- Drives the output gear of a micro servo, so it sees the train's highest tooth load: 80 mN m at a stall.
- Datum: its lower thrust face, on the axis of a fixed 1.0 mm hardened pin.
- Output wheel: hardened steel, 31 teeth, module 0.3, 20°, shift -0.5, 6.0 mm away; face from 1.6 to 3.6 mm up, and it can rise 0.2 mm.
- It is turned by a tempered steel wheel with a plain 3.1 mm bore, placed 0.1 to 1.3 mm up.
- It stands on a smaller gear below; the cover stops it at 3.95 mm.
- Play on the pin shows at the horn, so keep it small. Greased for life.
- Make 100,000 yearly.

The load settles the material. 80 mN m on a 1.35 mm pitch radius is 59 N, before the mesh's losses, on a 2 mm face, on teeth of module 0.3. Tempered steel would wear first here, so the pinion is cut from 42CrMo4 and then hardened to 50 HRC.

It has 9 teeth, shifted by +0.5 against undercut, with a 3.54 mm tip. At 3.8 mm long it still covers the output wheel when that rises, and leaves 0.15 mm under the cover.

The bore is reamed to 1.00 mm before hardening, while a reamer still cuts it. Hardening shifts it by a few microns, and the wheel's press fit squeezes it by several more, so it is honed to 1.02 mm once the wheel is on. That gives 0.02 mm of play. The teeth are hobbed straight through. At the lower end they are turned down to stubs of 3.14 mm, which bite into the softer wheel. A plain collar 0.1 mm high takes the thrust.

The model, in build123d:

```python
"""Third pinion."""

import math
from collections import namedtuple
from build123d import *

MODULE = 0.3
PRESSURE_ANGLE, ROOT_R = 20, 0.1
Gear = namedtuple("Gear", "teeth shift tip_d backlash")
LAST_PINION = Gear(9, 0.5, 3.54, 0)
THIN_FACE, THIRD_FACE, OUTPUT_FACE = 0.7, 1.2, 2.0
END_PLAY, OUTPUT_PLAY, GEAR_2_PLAY = 0.15, 0.2, 0.1  # end float of gears 1 and 3, of the output, and of gear 2 under the output
TIP_GAP = 0.15
THRUST_D, THRUST_STEP = 1.9, 0.1  # the plain collar that gears 1 and 3 stand on
LAST_HUB_D = 3.1
HUB_BITE = 0.04
SLOW_PLAY = 0.02
LEAD_IN, BORE_LEAD_IN, BREAK = 0.3, 0.15, 0.1  # the usual lead-in, what a pinion's thin rim allows, and a broken edge
PIN_D = 1.0
DECK_Z = -0.7
GEAR_1_Z = DECK_Z + THRUST_STEP
GEAR_2_Z = GEAR_1_Z + THRUST_STEP + THIN_FACE + END_PLAY + TIP_GAP
GEAR_3_Z = GEAR_2_Z + THIN_FACE + GEAR_2_PLAY + OUTPUT_PLAY + TIP_GAP - THRUST_STEP
OUTPUT_Z = GEAR_3_Z + THRUST_STEP + THIRD_FACE + END_PLAY + TIP_GAP
PINION_3_L = OUTPUT_Z + OUTPUT_FACE + OUTPUT_PLAY - GEAR_3_Z


def flank(gear, r, side, tooth=0):
    """The point at radius r on one side (-1, 1) of an involute tooth; tooth 0 lies on +x."""
    alpha = math.radians(PRESSURE_ANGLE)
    phi = math.acos(min(1, MODULE * gear.teeth / 2 * math.cos(alpha) / r))
    half_tooth = (math.pi / 2 + 2 * gear.shift * math.tan(alpha) - gear.backlash / MODULE) / gear.teeth
    angle = side * (half_tooth + math.tan(alpha) - alpha - math.tan(phi) + phi) + tooth * math.tau / gear.teeth
    return r * math.cos(angle), r * math.sin(angle)


def toothed(gear):
    """A gear's outline."""
    pitch_r, tip_r = MODULE * gear.teeth / 2, gear.tip_d / 2
    base_r, root_r = pitch_r * math.cos(math.radians(PRESSURE_ANGLE)), pitch_r - MODULE * (1.25 - gear.shift)
    radii = [base_r + (tip_r - base_r) * (k / 4) ** 1.5 for k in range(5)]
    with BuildLine() as tooth:
        for side in (-1, 1):
            Spline(*[flank(gear, r, side) for r in radii])
        ThreePointArc(flank(gear, tip_r, -1), (tip_r, 0), flank(gear, tip_r, 1))
        gap = Polyline(flank(gear, base_r, 1), flank(gear, root_r, 1), flank(gear, root_r, -1, 1), flank(gear, base_r, -1, 1), mode=Mode.PRIVATE)
        add(Wire(gap.edges()).fillet_2d(ROOT_R, gap.vertices().sort_by_distance((0, 0, 0))[:2]))
    with BuildSketch() as outline:
        make_face([edge.rotate(Axis.Z, k * 360 / gear.teeth) for k in range(gear.teeth) for edge in tooth.edges()])
    return outline.sketch


def pinion_profile(gear, hub_d, wheel_face, collar):
    """Radius and height from a pinion's lower end: its thrust collar, if it has one, and the stub teeth with their lead-in."""
    hub_r, shoulder, lead_in = (hub_d + HUB_BITE) / 2, collar + wheel_face, LEAD_IN - BREAK
    thrust = [(THRUST_D / 2, 0), (THRUST_D / 2, collar)] if collar else []
    return [*thrust, (hub_r - lead_in, collar), (hub_r, collar + lead_in), (hub_r, shoulder), (gear.tip_d / 2, shoulder)]


def pinion(gear, length, bore, profile):
    outline = toothed(gear)
    with BuildPart() as blank:
        with BuildSketch(Plane.XZ):
            Polygon((bore / 2, BORE_LEAD_IN), (bore / 2 + BORE_LEAD_IN, 0), *profile[:-1], (gear.tip_d, profile[-1][1]), (gear.tip_d, length), (bore / 2, length), align=None)
        revolve(axis=Axis.Z)
        extrude(outline, amount=length, dir=(0, 0, 1), mode=Mode.INTERSECT)
    return blank.part


PINION_3 = LAST_PINION, PINION_3_L, PIN_D + SLOW_PLAY, pinion_profile(LAST_PINION, LAST_HUB_D, THIRD_FACE, THRUST_STEP)

result = pinion(*PINION_3)
```
